Inflatable lift bags form the flanks of an underwater robot and need shielding from tank walls and hatch edges. Each bag is a cylinder of 157 mm radius with a straight part 270 mm long, and two hoops of 10 mm rod lie close round it, 250 mm apart. Each hoop carries an upright bar, 22 mm wide and 118 mm high, with two M6 threads 96 mm apart; the bars' outer faces lie 173 mm from the bag's axis, and their middles 8 mm above it. The shield fixes to these four threads and must come off to reach the bag. It has to take a knock of 500 N in the middle without touching the bag. The robot goes through hatches 1.3 m square, and the bars' outer faces on its two sides are 1094 mm apart. The yearly need is 20 pieces.

Between the bars' faces and the bag there are 16 mm, so the shield may bend, but it mustn't stay bent. A sheet of 304, 3 mm thick, meets that. Laser cutting gives outline, slots and holes in one go, and a press brake folds the two lips.

The knock bends it over the 250 mm between the hoops. The moment is 500 × 250/4 = 31 N m, and the section with its lips has about 2400 mm³, so the stress is 13 MPa. Between the lips the sheet itself bends more: as a plate of 130 × 250 mm held at its rim, it sees about 100 MPa under a knock 20 mm across, below yield. The middle gives way by about 0.3 mm, which leaves over 15 mm to the bag, and the lips' ends swing away from the bag.

The length of 328 mm covers the bag's straight part and 29 mm beyond at each end. The flat part's height of 130 mm just covers the bars, so their ends can't catch on an edge; with its lips the plate is 176 mm high. A flat plate's own edges still can: the top one stands 23 mm outside the hoops and the bottom one 16 mm, so a hatch edge that slides along the hoops hooks behind the plate as the robot is hoisted or lowered. So the plate has a lip along each, folded 60° inward, 50 mm wide at the top and 32 mm at the bottom. Lips that end 2 to 3 mm short of the hoops are too narrow: with the sheet's thickness they leave a step of 5 mm, on which a hatch edge can land. These end about 2 mm inside the hoops' outer line, so the edge rides from the hoops onto the lips. Slots 16 mm wide let the hoops through, with about 2 mm left between hoop and lip. The lips' ends lie 5 to 6 mm from the bag, so all their cut edges are rounded off after cutting; the model shows them sharp. Their free corners are rounded to 14 mm so that a hatch edge that comes in askew slides over them.

Four 6.6 mm holes match the threads. Two plates add 6 mm to the robot's width, which stays well inside the hatch.

The part in build123d (millimetres):

```python
"""Guard plate."""

from functools import cache
from build123d import *

SIDES = (1, -1)  # signs of the two halves, along and up
ROD_Y = 125
GUARD_L = 328
GUARD_H = 130
GUARD_T = 3
GUARD_SCREW = 48
GUARD_LIPS = ((50, 35), (32, 20))  # top and bottom: a lip's width, and what a slot leaves of it at a hoop
GUARD_FOLD = 60
GUARD_BEND = 3  # inner radius of a fold
GUARD_SLOT = 16  # a hoop passes through it
THREAD = {3: (0.5, 3.4, 5.5, 2.5), 4: (0.7, 4.5, 7, 3), 5: (0.8, 5.5, 8, 4), 6: (1, 6.6, 10, 5), 8: (1.25, 9, 13, 6), 10: (1.5, 11, 16, 8), 12: (1.75, 13.5, 18, 10)}


def corners(width, height, z=0):
    return [Pos(u * width / 2, v * height / 2, z) for u in SIDES for v in SIDES]


def outline(*points, plane=Plane.XY):
    """A sketch through points (x, y) or (x, y, corner radius)."""
    with BuildSketch(plane) as sketch:
        with BuildLine():
            Polyline(*[tuple(p)[:2] for p in points], close=True)
        make_face()
        for p in points:
            if isinstance(p, tuple) and len(p) > 2:
                fillet(sketch.vertices().sort_by_distance(p[:2])[0], p[2])
    return sketch.sketch


def lip_point(side, along, out):
    """A point of a lip in the end view, so far from its fold and from its inner face."""
    spot = Vector(along, out).rotate(Axis.Z, -GUARD_FOLD)
    return side * (GUARD_H / 2 + spot.X), spot.Y


@cache
def make_guard_plate():
    """y points up, z outward; the lips fold back toward the hoops."""
    inner, outer = GUARD_H / 2, GUARD_H / 2 + GUARD_T / 3**0.5  # corners of the two faces at a fold of 60 degrees
    top, bottom = [width for width, _ in GUARD_LIPS]
    with BuildPart() as plate:
        extrude(outline((-inner, 0, GUARD_BEND), (inner, 0, GUARD_BEND), lip_point(1, top, 0), lip_point(1, top, GUARD_T),
                        (outer, GUARD_T, GUARD_BEND + GUARD_T), (-outer, GUARD_T, GUARD_BEND + GUARD_T),
                        lip_point(-1, bottom, GUARD_T), lip_point(-1, bottom, 0), plane=Plane.YZ), amount=GUARD_L / 2, both=True)
        fillet(plate.edges().group_by(SortBy.LENGTH)[0], 14)  # the lips' free corners
        for side, (width, rest) in zip(SIDES, GUARD_LIPS):
            with Locations(*[Pos(s * ROD_Y, side * GUARD_H / 2) * Rot(-side * GUARD_FOLD, 0, 0) * Pos(0, side * width) for s in SIDES]):
                Box(GUARD_SLOT, 2 * (width - rest), 4 * GUARD_T, mode=Mode.SUBTRACT)
        with Locations(*corners(2 * ROD_Y, 2 * GUARD_SCREW)):
            Hole(THREAD[6][1] / 2)
    return plate.part


result = make_guard_plate()
```
